In the tail boom of a small survey aircraft a servo moves the tailplane. It is fitted from the left, and this part closes the hole and holds the servo down.

Measure from the boom's centre plane and from the servo's rear lug hole.
- Two lug holes, 30.5 mm apart along the boom, at one height. The lugs' outer faces lie 1.25 mm left of the centre plane; each lug is 1.5 mm thick, with an M2 insert behind it. M2 × 8 screws.
- The boom's outer surface is 14 to 15 mm from the centre plane at the holes, and curves in to some 10 mm at the opening's top edge.
- Opening: 40.5 × 26 mm, corner radius 2. It reaches 5 mm behind the rear hole and 5.5 mm below it.
- The servo's case lies midway between the holes and at their height. It is 23.5 mm long and 8 mm high, and its outer face is 12.5 mm left of the centre plane.
- Servo at stall: 0.5 N m about a crosswise axis, some 16 N up or down at each lug. Its 16 mm arm then pulls the link with 31 N along the boom, which adds some 16 N fore or aft at each lug: together 23 N.
- Outside flush. 60 a year, used outdoors in fair weather.

One part can do both jobs if the screws that hold the servo also hold the cover. So two posts, 6.4 mm across, run from the inside of the skin down to the lugs and clamp them against the inserts. No separate cover screws are needed.

M2 × 8 screws are far too short to reach from the skin. Their heads therefore sit deep in 4.4 mm bores, 3.5 mm above the lug. That short length of post is all that is squeezed, and the remaining 4.5 mm of screw passes the lug and reaches 3 mm into the insert. The 23 N at each lug is taken there, close to the insert, and not by the skin.

The skin is 1.2 mm thick and follows the boom. Its outline is 39.5 × 25 mm, which leaves a 0.5 mm gap all round for print error and paint. Curved skin and inner posts in one piece suit PA12 powder printing, which needs neither tool nor supports; it is built on edge.

The part in build123d (millimetres):

```python
"""Tailplane servo cover, drawn in its place on the aircraft.

x runs to the right from the boom's centre plane, y toward the nose, z up. The servo's rear lug hole is at y = -463, z = 50.
"""

import math
from bisect import bisect
from functools import cache
from build123d import *

HULL = dict(full=(2.0, 2.8), rows=[  # y, half width, keel, crown, height of the widest line
    (-532, 5.5, 45, 59, 52), (-515, 9, 41, 66, 53), (-480, 13.5, 37, 73, 54), (-430, 15.5, 34, 78, 55), (-340, 17, 35, 80, 56),
    (-290, 19, 35, 83, 56), (-250, 22, 33, 86, 56), (-206, 27, 28, 92, 56), (-155, 36, 20, 101, 55), (-107, 45, 11, 110, 54),
    (-45, 52, 3, 121, 53), (10, 54, 0, 127, 52), (70, 53, 2, 124, 52), (120, 50, 6, 111, 50), (177, 41, 13, 88, 47),
    (225, 29, 23, 69, 45), (258, 16, 32, 57, 44), (274, 5, 39, 49, 44)])  # tip of the nose
FIN = [  # z, leading edge, trailing edge, thickness; the lowest rows are the ventral skid
    (0, -504, -520, 3), (4, -486, -524, 5), (10, -463, -525, 8), (20, -431, -525, 12), (28, -394, -525, 16), (36, -350, -525, 21),
    (56, -325, -526, 29), (76, -336, -528, 24), (86, -368, -530, 22), (95, -391, -533, 21), (109, -409, -537, 20), (149, -445, -548, 18),
    (173, -463, -555, 16), (186, -467, -559, 15), (200, -463, -566, 15), (212, -448, -573, 17), (222, -432, -578, 23),
    (230, -436, -582, 26), (242, -445, -587, 13)]
FAIRING = dict(full=(2.2, 2.2), rows=[
    (-590, 2, 240, 246, 243), (-565, 7, 236, 247, 241), (-530, 13, 227, 250, 239), (-485, 19, 221, 253, 237), (-440, 22, 220, 253, 235),
    (-420, 22.5, 221, 249, 234), (-400, 21, 223, 242, 233), (-386, 14, 226, 238, 232), (-380, 5, 229, 235, 232)])
TAIL_END = HULL["rows"][0][0]
TAIL_JOINT = -250
WALL = 1.2
TAILPLANE_COVER = (-447.75, 57.5, 39.5, 25)  # on the left: y and z of its middle, length, height
FIN_VENT = (-571, 12, 2.4)
ROOT_X = 62
TIP_X = 1000
ROOT_LE, ROOT_TE, ROOT_Z = 2, -183, 69
TIP_LE, TIP_TE, TIP_Z = -7, -83, 65
RAKE = [(860, 0), (910, 0), (938, 4), (960, 15), (982, 39), (TIP_X, 69)]  # x, set-back of the leading edge
INCIDENCE, CAMBER, THICKNESS, EDGE = 3.3, 0.02, 0.13, 0.9
REAR_Y = -406
LINK = 37
HORN = 2
BALL_SIDE = 2.7
SERVO_LUGS = (-21, 9.5)
SERVO_LUG_X = -11
LUG = 1.5
LUG_SCREW = 4.25
AILERON_HORN_X = 495
AILERON_ENDS = (-39, 340)
AILERON_CHORD = 33
RUDDER_Y = -497
RUDDER_Z = 96
RUDDER_LEAN = 20
RUDDER_SERVO_DROP = HORN + 2 * BALL_SIDE  # of its arm under the horn, so that the link's two balls lie in one plane between them
TANG_L = 24
TAIL_SERVO = (7.5, -442, 50)
TAIL_LUG_X = -8
ADD, CUT, KEEP = Mode.ADD, Mode.SUBTRACT, Mode.INTERSECT


def block(x0, x1, y0, y1, z0, z1, mode=ADD):
    with Locations(((x0 + x1) / 2, (y0 + y1) / 2, (z0 + z1) / 2)):
        Box(abs(x1 - x0), abs(y1 - y0), abs(z1 - z0), mode=mode)


def post(d, z0, z1, mode=ADD):
    with Locations((0, 0, (z0 + z1) / 2)):
        Cylinder(d / 2, abs(z1 - z0), mode=mode)


def frame(origin, x, z):
    """A place from its origin, its z axis and the way its x axis leans."""
    z = Vector(z).normalized()
    return Plane(origin, Vector(x) - z * Vector(x).dot(z), z).location


def point(place, x=0, y=0, z=0):
    return (place * Pos(x, y, z)).position


def way(place, x=0, y=0, z=0):
    return point(place, x, y, z) - place.position


def both(place, even="y"):
    """The left and the right place of a piece that is symmetric along its own axis `even`."""
    flip = lambda v: Vector(-v.X, v.Y, v.Z)
    return [frame(flip(place.position), flip(way(place, x=-1 if even == "x" else 1)), flip(way(place, z=1))), place]


def steps(start, end, count):
    return [start + (end - start) * k / (count - 1) for k in range(count)]


def blend(rows, s):
    """The row at s, on curves that pass through the given rows and never overshoot them."""
    k = min(max(bisect([row[0] for row in rows], s) - 1, 0), len(rows) - 2)
    rates = [[(b - a) / (q[0] - p[0]) for a, b in zip(p, q)] for p, q in zip(rows, rows[1:])]
    slopes = [[2 * p * q / (p + q) if p * q > 0 else 0 for p, q in zip(rates[max(i - 1, 0)], rates[min(i, len(rates) - 1)])] for i in (k, k + 1)]
    h = rows[k + 1][0] - rows[k][0]
    t = (s - rows[k][0]) / h
    return [(1 + 2 * t) * (1 - t) ** 2 * a + t * (1 - t) ** 2 * h * p + t * t * (3 - 2 * t) * b + t * t * (t - 1) * h * q
            for a, b, p, q in zip(rows[k], rows[k + 1], *slopes)][1:]


def pod_point(body, y, turn, inset=0.0):
    """A point on a hull, nacelle or fairing, `turn` degrees up from its widest line and `inset` under its skin."""
    half, keel, crown, mid = blend(body["rows"], y)
    slant = [math.hypot(1, (b - a) / 6) for a, b in zip(blend(body["rows"], y - 3), blend(body["rows"], y + 3))]
    across, up = math.cos(math.radians(turn)), math.sin(math.radians(turn))
    high, power = (crown - mid - inset * slant[2], body["full"][0]) if up > 0 else (mid - keel - inset * slant[1], body["full"][1])
    reach = (abs(across) ** power + abs(up) ** power) ** (-1 / power)
    return Vector((half - inset * slant[0]) * reach * across, y, mid + high * reach * up)


def pod_section(body, y, inset=0.0):
    points = [pod_point(body, y, turn, inset) for turn in range(-162, 198, 18)]
    return Wire([Edge.make_spline(points, periodic=True, parameters=list(range(len(points) + 1)))])


def pod(body, y0, y1, inset=0.0, pitch=14):
    return Solid.make_loft([pod_section(body, y, inset) for y in steps(y0, y1, math.ceil((y1 - y0) / pitch) + 1)])


def foil_height(chord, thick, camber, s, side):
    """A NACA four-digit section with a blunt trailing edge, at the share s of its chord."""
    half = 5 * (0.2969 * math.sqrt(s) - 0.126 * s - 0.3516 * s ** 2 + 0.2843 * s ** 3 - 0.1036 * s ** 4)
    return 4 * camber * chord * s * (1 - s) + side * (thick * half + EDGE / 2 * s)


def foil(chord, thick, camber=0.0, inset=0.0):
    """Points round a section, with its nose at the origin and its tail toward -X."""
    last = next(k / 500 for k in range(500, 0, -1) if not inset or foil_height(chord, thick, 0, k / 500, 1) > inset + 0.5)

    def at(t):
        s = last * (1 - math.cos(min(abs(t), 1) * math.pi / 2))
        return Vector(-s * chord, foil_height(chord, thick, camber, s, math.copysign(1, t)))

    return [at(t) + (at(t + 0.02) - at(t - 0.02)).normalized().rotate(Axis.Z, 90) * inset for t in steps(-1, 1, 21)]


def foil_wire(points):
    return Wire([Edge.make_spline(points, parameters=list(range(len(points)))), Edge.make_line(points[-1], points[0])])


def planform(x):
    """Leading edge, trailing edge and the trailing edge's height."""
    t = (max(x, ROOT_X) - ROOT_X) / (TIP_X - ROOT_X)
    raked = blend(RAKE, x)[0] if x > RAKE[1][0] else 0
    return ROOT_LE + t * (TIP_LE - ROOT_LE) - raked, ROOT_TE + t * (TIP_TE - ROOT_TE), ROOT_Z + t * (TIP_Z - ROOT_Z)


def on_wing(x, y, side=0):
    """A point on the upper skin (1), the lower skin (-1) or midway between them."""
    front, back, z = planform(x)
    chord = front - back
    return Vector(x, y, z + (y - back) * math.tan(math.radians(INCIDENCE)) + foil_height(chord, THICKNESS * chord, CAMBER, (front - y) / chord, side))


def fin(z0, z1, inset=0.0):
    """The fin, or the room `inset` under its skin, which stays further back where the leading edge is strongly swept."""
    sections = []
    for z in steps(z0, z1, round((z1 - z0) / 6)):
        front, back, thick = blend(FIN, z)
        front -= 1.5 * inset * (math.hypot(1, (blend(FIN, z + 3)[0] - blend(FIN, z - 3)[0]) / 6) - 1)
        sections.append(foil_wire([Vector(p.Y, front + p.X, z) for p in foil(front - back, thick, 0, inset)]))
    return Solid.make_loft(sections)


OVER = Rot(180, 0, 0)


def aileron_hinge():
    """X runs out along the hinge from the horn, Y forward to the servo's axis."""
    inner, outer = (on_wing(x, planform(x)[1] + AILERON_CHORD) for x in (AILERON_HORN_X, AILERON_HORN_X + AILERON_ENDS[1]))
    return frame(inner, outer - inner, (outer - inner).cross(on_wing(inner.X, inner.Y + LINK) - inner))


AILERON_AT = aileron_hinge()
RUDDER_AT = Pos(0, RUDDER_Y, RUDDER_Z) * Rot(RUDDER_LEAN, 0, 0) * Rot(0, -90, 0)
HINGES = [*both(AILERON_AT, "x"), RUDDER_AT]  # left aileron, right aileron, rudder
SERVO_AXES = [hinge * Pos(-drop, LINK, 0) for hinge, drop in zip(HINGES, (0, 0, RUDDER_SERVO_DROP))]
SERVOS = [SERVO_AXES[0] * Rot(0, 180, 0), SERVO_AXES[1], SERVO_AXES[2] * OVER]
LUG_SEATS = [*([Pos(point(servo, SERVO_LUG_X, y)) * Rot(hinge.orientation) * OVER for y in SERVO_LUGS] for servo, hinge in zip(SERVOS, HINGES)),
             [Pos(TAIL_SERVO) * Pos(TAIL_LUG_X, y) * Rot(0, -90, 0) for y in SERVO_LUGS]]


def servo_cover(skin, rooms, outline, k):
    """A piece of skin over servo k. Its two posts clamp the servo's lugs, and an arm that stands outside swings in its slot."""
    with BuildPart() as hollow:
        add(rooms)
        with Locations(*LUG_SEATS[k]):
            post(6.4, LUG / 2, 20, CUT)
    with BuildPart() as cover:
        add(skin)
        add(outline, mode=KEEP)
        add(hollow.part, mode=CUT)
        with Locations(*LUG_SEATS[k]):
            post(2.4, 0, 20, CUT)
            post(4.4, LUG_SCREW, 20, CUT)
        for axis in SERVO_AXES[k:k + 1]:
            with Locations(axis):
                block(-1.6, 1.6, -10, 10, -20, -3, CUT)
    return cover.part


def tailplane_pocket(grow=0.0):
    y, z, length, height = TAILPLANE_COVER
    with BuildPart() as pocket:
        with BuildSketch(Plane.YZ.offset(TAIL_SERVO[0] + TAIL_LUG_X - LUG / 2)):
            with Locations((y, z)):
                RectangleRounded(length + 2 * grow, height + 2 * grow, 1.5 + grow)
        extrude(amount=-30)
    return pocket.part


@cache
def tail_bodies():
    """The outside of boom, fin and fairing, and the room in them."""
    with BuildPart() as outside:
        add(pod(HULL, TAIL_END, TAIL_JOINT))
        add(fin(FIN[0][0], FIN[-1][0]))
        add(pod(FAIRING, FAIRING["rows"][0][0], FAIRING["rows"][-1][0], pitch=7))
    with BuildPart() as room:
        add(pod(HULL, TAIL_END + TANG_L + 3, TAIL_JOINT + 1, WALL))
        add(fin(10, 234, WALL))
        add(pod(FAIRING, FIN_VENT[0] - 8, REAR_Y - 14, WALL, pitch=10))
    return outside.part, room.part


result = servo_cover(*tail_bodies(), tailplane_pocket(), 3)
```
